Water must not reach the battery when the mower is hosed from below (IPX5). Design the seal between the battery bay and its screwed hatch.

With x from the centre line and y rearward from the drive axle, the bay's mouth is ±50.8 wide from y = 27.9 to 98.5. Between y = 47.2 and 82.3 it widens to ±68.8 for the fingers. Around it the tub's floor is flat.

The hatch is a thin plastic plate, also flat there. It closes to 2 mm from the floor at its screws, and bows to about 2.4 mm between them. Screw pads, 10 mm across, stand at (82, 37), (63, 92), (−63, 31) and (−63, 92).

The hatch comes off for each battery change, and the seal should stay with it. Yearly need: 20,000.

A bowing plate calls for a soft, thick seal: a hard one would push the hatch away between the screws and leak there. I choose closed-cell EPDM foam, 3 mm thick. At a 2 mm gap it is squeezed by a third, and at 2.4 mm still by 20 %.

The strip is 3 mm wide and follows the mouth, finger hollows included. Its inner edge overhangs the mouth by about 0.3 mm, so 2.7 mm bears on the floor. On the outside it passes the nearest screw pad with 2 mm to spare.

The run is about 400 mm long. At 20 kPa for a quarter squeeze, the whole frame pushes back with only 400 × 3 × 0.02 = 24 N.

It is cut in one piece with a rule die from self-adhesive sheet, so there is no joint to leak, and it stays on the hatch.

The model, in build123d:

```python
"""Hatch gasket."""

import math
from build123d import *

PACK = (99, 68, 41)  # ten 18650 cells
PACK_Y = 63.2
PACK_PLAY = 0.5
BAY = (-PACK[0] / 2 - PACK_PLAY, PACK[0] / 2 + PACK_PLAY, PACK_Y - PACK[1] / 2 - PACK_PLAY, PACK_Y + PACK[1] / 2 + PACK_PLAY)
FINGER_ROOM = (68, 48, 81.5)  # x, front and rear of the hollow at each end of the pack
GASKET_W, GASKET_T = 3, 3  # soft closed-cell EPDM (20 kPa at 25 %)


def both(half):
    """A whole outline from its left half."""
    return list(half) + [(-x, y, r) for x, y, r in reversed(half) if x]


def outline(corners, inset=0, level=(0, 0)):
    """The wire round anticlockwise corners (x, y, radius), moved inward by inset, on a level (z, rise along y)."""
    stretch = math.hypot(1, level[1])
    spots = [Vector(x, y * stretch) for x, y, _ in corners]
    bends = []
    for k, (spot, (_, _, r)) in enumerate(zip(spots, corners)):
        a, b = (spot - spots[k - 1]).normalized(), (spots[(k + 1) % len(spots)] - spot).normalized()
        turn = math.atan2(a.cross(b).Z, a.dot(b))
        inward = Vector(-a.Y - b.Y, a.X + b.X).normalized()
        spot += inward * (inset / math.cos(turn / 2))
        r = max(r - math.copysign(1, turn) * inset, 0.3) if r else 0
        reach = r * abs(math.tan(turn / 2))
        bends.append((spot - a * reach, spot + inward * math.copysign(r / math.cos(turn / 2) - r, turn), spot + b * reach, r))
    edges = []
    for (start, middle, end, r), after in zip(bends, bends[1:] + bends[:1]):
        if r:
            edges.append(Edge.make_three_point_arc(start, middle, end))
        edges.append(Edge.make_line(end, after[0]))
    return Plane((0, 0, level[0]), (1, 0, 0), (0, -level[1], 1)) * Wire(edges)


def bay_outline(out=0):
    """The battery bay with a finger hollow at each end, or a line so far outside it."""
    (_, x, y0, y1), (reach, front, rear) = BAY, FINGER_ROOM
    return both([(x + out, y0 - out, 3 + out), (x + out, front - out, 3), (reach + out, front - out, 6 + out), (reach + out, rear + out, 6 + out), (x + out, rear + out, 3), (x + out, y1 + out, 3 + out)])


GASKET_OUTSIDE, GASKET_WINDOW = bay_outline(0.5 + GASKET_W), bay_outline(0.5)

with BuildPart() as gasket:
    extrude(Face(outline(GASKET_OUTSIDE), [outline(GASKET_WINDOW)]), GASKET_T, dir=(0, 0, 1))

result = gasket.part
```
